We need the lower jaw of a split clamp that grips a drone's tubular arm, 16,000 a year.

Put the datum on the upper face of the plate it stands on, directly below the arm. The arm is a 20 mm tube with a thin wall; its axis runs along x, 13 mm above the plate. The upper jaw's joint face is also at 13 mm. Two M3 screws come up through the plate at y = ±14 and thread into that upper jaw, each pulling about 830 N. When they are tight, this jaw should press 0.05 mm into the tube, and the two jaws must not touch, because the grip has to come from the screws. At full thrust the arm also pushes down with 139 N. The narrowest plate is 35 mm wide in y. The drone vibrates and flies outdoors, and mass matters.

The two jaws must stay apart, so this one is 12.5 mm high and leaves a 0.5 mm slit below the joint face at 13. Its saddle has the tube's own 10 mm radius and is 9.45 mm deep. The crown therefore sits at 3.05 mm, where the tube's underside would be at 3.00, which allows for the 0.05 mm of squeeze when the screws are tight.

Aluminium 6061-T6 is light and stiff enough to pass the screw pull to the tube. The block is sawn from flat bar, and its back is milled flat. The saddle and joint face are then milled with the block seated on that back, because the 3.05 mm between back and crown sets the arm's height above the plate; the joint face only sets the slit, and the pull of the screws sets the squeeze. The block is then drilled and anodised.

It measures 34 mm across and 6 mm along the tube, which leaves 1.4 mm around the outer sides of the 3.2 mm screw holes. The holes are plain, so the screws pull only on the upper jaw. Their mouths are eased by 0.3 mm, and the saddle's lips are chamfered 0.5 mm to lead the tube in.

The model, in build123d:

```python
"""Clamp half. Two clearance holes, eased in the joint face and in the back."""

from build123d import *

PLATE_GAP = 28
SCREW_HOLE = 3.2  # ISO 273 fine for M3
TUBE_D = 20  # ground stock, within 0.05
CLAMP_W = 34
CLAMP_T = 6
CLAMP_NIP = 0.1  # the tightened clamp squeezes the tube by this much
CLAMP_SLIT = 0.5  # between half and cap when tight
CLAMP_PITCH = 28
CAP_H = 15  # height of the cap, which is the upper jaw
HALF_H = PLATE_GAP - CAP_H - CLAMP_SLIT
CAP_SADDLE = (TUBE_D - CLAMP_NIP) / 2
HALF_SADDLE = CAP_SADDLE - CLAMP_SLIT
SADDLE_LEAD_IN, HOLE_LEAD_IN = 0.5, 0.3
CLAMP_HOLES = (-CLAMP_PITCH / 2, CLAMP_PITCH / 2)


def saddle_block(height, depth):
    """What half and cap share: the back lies on z = 0, the joint face at that height, and a saddle of that depth runs along x."""
    with BuildPart() as block:
        with BuildSketch():
            Rectangle(CLAMP_T, CLAMP_W)
        extrude(amount=height)
        with BuildSketch(Plane.YZ):
            with Locations((0, height - depth + TUBE_D / 2)):
                Circle(TUBE_D / 2)
        extrude(amount=CLAMP_T, both=True, mode=Mode.SUBTRACT)
        lips = block.edges().filter_by(Axis.X).group_by(Axis.Z)[-1].sort_by_distance((0, 0, height))[:2]
        chamfer(lips, SADDLE_LEAD_IN)
    return block.part


def hole_mouths(height, in_back):
    """Where a clamp's holes open: two in the joint face, and those given in the back."""
    return [Plane(origin=(0, y, height)) for y in CLAMP_HOLES] + [Plane(origin=(0, y, 0), z_dir=(0, 0, -1)) for y in in_back]


block = saddle_block(HALF_H, HALF_SADDLE)
with BuildPart() as half:
    add(block)
    with Locations(*hole_mouths(HALF_H, CLAMP_HOLES)):
        CounterSinkHole(SCREW_HOLE / 2, SCREW_HOLE / 2 + HOLE_LEAD_IN, HALF_H, 90)

result = half.part
```
